Inside a waiter robot's hollow left arm, this part carries the tray's load from hand to shoulder.

- Datum: the robot's axis and the floor. Left is as seen by someone who faces the robot.
- Arm's centreline: shoulder 266 left, 1,199 up; elbow 287 left, 70 ahead, 932 up; then level and straight ahead.
- Hand: a 22.5 mm round socket on that line, 255 to 326 ahead.
- Shoulder blade: steel, 9.5 thick and 40 high, upright, from 1,173 to 1,213 up. It ends 170 left, with its front face 11.1 behind the shoulder's axis, and is welded to this part.
- A sensor lead with an 8 × 4.5 mm plug must pass from hand to shoulder. A push-in grommet for 16 mm bores guards it at the inner end.
- Load: 50 N at 325 ahead, 100 mm inboard of the hand, tilting the hand by 0.5° at most. At worst 100 N there.
- 100 a year.

The lead needs a way through and the load needs a stiff bar, so the core is a steel tube, 22.2 × 3 mm. It fits the hand's socket and lies against the blade, and its 16.2 mm bore takes the grommet.

Two bends make the whole arm, 86° at the shoulder and 75° at the elbow. Both have a 44.45 mm radius, twice the diameter, so one bending tool does both. The inner leg starts 100 mm from the robot's axis and stays straight to 225, which gives the blade 70 mm of straight tube to weld to.

Stiffness decides more than strength. At 50 N the upper arm bends, the forearm bends and the shoulder leg twists, together about 0.25° forward. As the load sits 100 mm inboard, the hand also rolls about 0.1° sideways. That makes 0.27° in all, just over half of what is allowed.

At worst the upper arm sees 32.5 N m fore and aft and 10 N m sideways, 34 N m together. Over a section modulus of 772 mm³ that is 44 MPa, against a yield of 235. Mild steel welds readily, and it is zinc-plated afterwards.

The model, in FreeCAD:

```python
"""Left arm core."""

import math
import FreeCAD as App
import Part
from FreeCAD import Vector


def sin(degrees):
    return math.sin(math.radians(degrees))


def cos(degrees):
    return math.cos(math.radians(degrees))


SHOULDER_Z = 1199
ARM_X, ARM_SPREAD = 266, 4.5
ELBOW_AHEAD, ELBOW_DOWN, WRIST_AHEAD = 70, 268, 270
CORE_D, CORE_WALL, CORE_BEND, CORE_X, CORE_IN_HAND = 22.225, 3, 44.45, 100, 55


def on_arm(side, ahead, up):
    return Vector(side * (ARM_X - up * sin(ARM_SPREAD)), -ahead, SHOULDER_Z + up * cos(ARM_SPREAD))


def core_points(side):
    return [Vector(side * CORE_X, 0, SHOULDER_Z), on_arm(side, 0, 0), on_arm(side, ELBOW_AHEAD, -ELBOW_DOWN), on_arm(side, WRIST_AHEAD + CORE_IN_HAND, -ELBOW_DOWN)]


def fillet_polyline(points, radius):
    edges = []
    start = points[0]
    for before, corner, after in zip(points, points[1:], points[2:]):
        back = (before - corner).normalize()
        ahead = (after - corner).normalize()
        half = back.getAngle(ahead) / 2
        setback = radius / math.tan(half)
        arc_start = corner + back * setback
        arc_middle = corner + (back + ahead).normalize() * (radius / math.sin(half) - radius)
        arc_end = corner + ahead * setback
        edges.append(Part.LineSegment(start, arc_start).toShape())
        edges.append(Part.Arc(arc_start, arc_middle, arc_end).toShape())
        start = arc_end
    edges.append(Part.LineSegment(start, points[-1]).toShape())
    return Part.Wire(edges)


side = -1

points = core_points(side)
path = fillet_polyline(points, CORE_BEND)


def rod(radius):
    profile = Part.Wire([Part.Circle(points[0], Vector(side, 0, 0), radius).toShape()])
    return path.makePipeShell([profile], True, False)


core = rod(CORE_D / 2).cut(rod(CORE_D / 2 - CORE_WALL))

result = core
Part.show(result)
```
